Each end of a motor's stator tooth needs a piece that keeps the wire off the iron and guides the coil while a needle winds it. Take the motor's axis and the iron's end face as datums. The tooth is 15 mm wide between radius 50 and 74, with slots on both sides and twelve teeth in the ring; a 3.2 mm hole at radius 76.5 is there to locate the piece. Slot liners of 0.25 mm film stand 3 mm out of the iron along the tooth's flanks. The 1.18 mm wire builds up 4.1 mm high at the inner end and 8 mm at the outer. A 3.4 mm lane in the middle of each slot's mouth belongs to the needle. Stay between radius 48 and 80 and within 18 mm of the iron; inside radius 51 stay within 11 mm, because the frame's bearing hub stands there. Hot spots reach 141 °C; 48,000 are needed a year.

At 48,000 a year this is an injection moulding, and 141 °C under winding tension points to PPS with 40% glass.

A cap 4.5 mm high covers the tooth and stands above the liners' 3 mm, so it backs them. Its long edges are rounded 1.5 mm where the wire turns over.

Two cheeks hold the coil. The wire reaches 8.6 mm at the inner end and 12.5 at the outer, so the cheeks are 9.5 and 14 mm high. Their wings follow the slots: the inner ones stop at the 3.4 mm lane, the outer ones leave 0.8 mm to the next insulator.

A tapered peg, 3 mm across at its root, drops into the iron's hole, and a small foot reaches out to radius 79.2. The cap is cored from below on both sides of a rib, which leaves its top, its sides and the rib about 1.6 mm thick like the cheeks. Its ends merge with the cheeks and are thicker, 2.5 mm at the inner one and 3.1 at the outer, so they cool last in the mould. The cheeks have one degree of draft.

The part in build123d (millimetres):

```python
"""End insulator. Caps the end of the tooth along +x and backs the liners; the coil is wound between its two cheeks."""

from math import cos, radians, sin, tan
from build123d import *

TEETH = 12
TOOTH_W = 15
SLOT_TOP = 50
SLOT_BOTTOM = 74
LANE = 3.4  # for the winding needle, 2.5 thick: free through the slot's mouth, between the cheeks and between the finished coils
HALF_PITCH = 180 / TEETH
PEG_R = 76.5
PEG_D = 3
PEG_L = 4
CAP_H, CAP_R, CAP_WALL, CHEEK_DRAFT, CHEEK_GAP = 4.5, 1.5, 1.6, 1, 0.8
INNER_CHEEK, OUTER_CHEEK = (1.4, 9.5), (1.6, 14)  # thick, high
FOOT_W, FOOT_T, FOOT_R = 7, 2, 79.2
DOWN = (Align.CENTER, Align.CENTER, Align.MAX)


def polar(r, angle):
    return r * cos(radians(angle)), r * sin(radians(angle))


def lean(height, angle):
    return height * tan(radians(angle))


def mirrored(points):
    """The way back along the other side of the x axis."""
    return [(p[0], -p[1], *p[2:]) for p in points[::-1]]


def outline(points, plane=Plane.XY):
    """A closed sketch through points; a third number rounds that corner."""
    with BuildSketch() as sketch:
        corners = [p[:2] for p in points]
        area = sum(a[0] * b[1] - b[0] * a[1] for a, b in zip(corners, corners[1:] + corners[:1]))
        Polygon(*(corners if area > 0 else corners[::-1]), align=None)
        for x, y, radius in (p for p in points if len(p) > 2):
            fillet(sketch.vertices().sort_by_distance((x, y, 0))[0], radius)
    return plane * sketch.sketch


def slot_half(radius):
    """Half the width of a slot at that distance along its middle."""
    return lean(radius, HALF_PITCH) - TOOTH_W / 2 / cos(radians(HALF_PITCH))


def beside_tooth(radius, side):
    """Seen from the tooth along +x: the point at that distance along the next slot's middle, and so far from it toward the tooth."""
    (x, y), (along, across) = polar(radius, HALF_PITCH), polar(side, HALF_PITCH - 90)
    return x + along, y + across


def cheek_outline(start, end, gap):
    """A wall across the tooth, whose wings follow the top or the bottom of both slots."""
    half = [beside_tooth(start, slot_half(start)), beside_tooth(start, gap / 2), beside_tooth(end, gap / 2), beside_tooth(end, slot_half(end))]
    return outline(half + mirrored(half))


with BuildPart() as insulator:
    side, start = TOOTH_W / 2 - lean(CAP_H, 2), SLOT_TOP - 1
    extrude(outline([(-TOOTH_W / 2, 0), (TOOTH_W / 2, 0), (side, CAP_H, CAP_R), (-side, CAP_H, CAP_R)], Plane.YZ.offset(start)),
            SLOT_BOTTOM + 1.4 - start, dir=(1, 0, 0))
    extrude(cheek_outline(SLOT_TOP - INNER_CHEEK[0], SLOT_TOP, LANE), INNER_CHEEK[1], taper=CHEEK_DRAFT)
    extrude(cheek_outline(SLOT_BOTTOM, SLOT_BOTTOM + OUTER_CHEEK[0], CHEEK_GAP), OUTER_CHEEK[1], taper=CHEEK_DRAFT)
    with BuildSketch():  # cored out on both sides of a rib
        with Locations(*[((SLOT_TOP + SLOT_BOTTOM) / 2, y * (TOOTH_W - CAP_WALL) / 4) for y in (1, -1)]):
            RectangleRounded(SLOT_BOTTOM - SLOT_TOP - CAP_WALL, (TOOTH_W - 3 * CAP_WALL) / 2, 1)
    extrude(amount=CAP_H - CAP_WALL, taper=3, mode=Mode.SUBTRACT)
    with BuildSketch():
        with Locations(((FOOT_R + SLOT_BOTTOM + 1) / 2, 0)):
            Rectangle(FOOT_R - SLOT_BOTTOM - 1, FOOT_W)
    extrude(amount=FOOT_T, taper=2)
    with Locations((PEG_R, 0)):
        Cone(PEG_D / 2 - 0.15, PEG_D / 2, PEG_L, align=DOWN)

result = insulator.part
```
